- Shuts one end of a radiator's coolant tank and fastens the radiator to its side plate.
- Tank: aluminium extrusion, 86 mm wide and 105 mm high, with 4 mm walls and 7 mm outer radii at its two closed corners. Its open side stands on the core's 3 mm header plate, which ends flush with it.
- A steel side plate, 3 mm thick, runs parallel to the tank's end face, 25 mm away from it. Two M8 × 16 screws come through it on the tank's middle line, 30 and 74 mm from the header.
- Coolant at 1 bar, up to about 100 °C. No leak is allowed at the screws.
- The filled radiator weighs about 150 kg and hangs on four such ends.
- Quantity: 1,600 a year.

The part has to seal, bridge a 25 mm gap and hold two screws. One solid block does all three, where a thin lid would need separate spacers and threaded bosses.

It is milled from 6061-T6, which welds to the extruded tank. The outline is the tank's own, 86 mm wide with 7 mm corners. It is 108 mm high, 3 mm more than the tank, so that it also covers the end of the header plate and one weld can run round the whole opening.

The two M8 holes are blind, 17 mm deep, which leaves 8 mm of metal toward the coolant. The screws pass 3 mm of steel and so engage 13 mm, more than one and a half diameters, which suits aluminium.

Pressure pushes with only 0.1 × 86 × 105 = 900 N, so the gap sets the thickness and strength does not. The block is drilled, tapped and milled round in the vise, then turned over and faced.

The part in build123d (millimetres):

```python
"""Radiator tank end. The header's face toward the tank is at z = 676, not 0; y = 0 is the face welded to the tank, and -Y points to the side plate."""

import math
from build123d import *

X, Y, Z = Vector(1, 0, 0), Vector(0, 1, 0), Vector(0, 0, 1)
CUT = Mode.SUBTRACT
PACK_Y = 700
PLATE_T = 3
CORE_Y = 672
WATER_X = (-585, -499)
WATER_Z = 676
WATER_TANK_H = 105
TANK_R = 7
WATER_BOLTS, TANK_TAP = [(-542, 706), (-542, 750)], 17
AXES = {"X": X, "Y": Y, "Z": Z}


def spot(axis, u, v, along):
    """A point from its place along an axis and the two other coordinates, in the order x, y, z."""
    return Vector(*{"X": (along, u, v), "Y": (u, along, v), "Z": (u, v, along)}[axis])


def bent_line(points, radii, closed=False):
    """Straights through the points, with an arc of the given radius in each corner."""
    points, corners, edges = [Vector(p) for p in points], [], []
    for k, (p, r) in enumerate(zip(points, radii)):
        if r and (closed or 0 < k < len(points) - 1):
            a, b = (points[k - 1] - p).normalized(), (points[(k + 1) % len(points)] - p).normalized()
            half = math.acos(a.dot(b)) / 2
            corners.append((p + a * (r / math.tan(half)), p + (a + b).normalized() * (r / math.sin(half) - r), p + b * (r / math.tan(half))))
        else:
            corners.append((p,))
    for corner, following in zip(corners, corners[1:] + [corners[0] if closed else None]):
        if len(corner) == 3:
            edges.append(Edge.make_three_point_arc(*corner))
        if following and (following[0] - corner[-1]).length > 1e-6:
            edges.append(Edge.make_line(corner[-1], following[0]))
    return Wire(edges)


def sketch(axis, outline, along):
    """A face square to the axis; each corner is (u, v) or (u, v, radius)."""
    return Face(bent_line([spot(axis, *c[:2], along) for c in outline], [c[2] if len(c) > 2 else 0 for c in outline], True))


def prisms(axis, outlines, start, end, mode=Mode.ADD):
    extrude([sketch(axis, o, min(start, end)) for o in outlines], abs(end - start), AXES[axis], mode=mode)


def prism(axis, outline, start, end, mode=Mode.ADD):
    prisms(axis, [outline], start, end, mode)


def rounds(axis, places, d, start, end, mode=Mode.ADD):
    """Round bosses of diameter d along an axis."""
    faces = [Face(Wire.make_circle(d / 2, Plane(spot(axis, *p, min(start, end)), z_dir=AXES[axis]))) for p in places]
    extrude(faces, abs(end - start), AXES[axis], mode=mode)


def holes(axis, places, d, start, end):
    rounds(axis, places, d, start, end, CUT)


(x0, x1), top, thick = WATER_X, WATER_Z + WATER_TANK_H, PACK_Y - PLATE_T - CORE_Y
half = (x1 - x0) / 2
with BuildPart() as end:
    prism("Y", [(-half, WATER_Z - 3), (half, WATER_Z - 3), (half, top, TANK_R), (-half, top, TANK_R)], -thick, 0)
    holes("Y", [(0, z) for x, z in WATER_BOLTS], 8, -thick, TANK_TAP - thick)

result = end.part
```
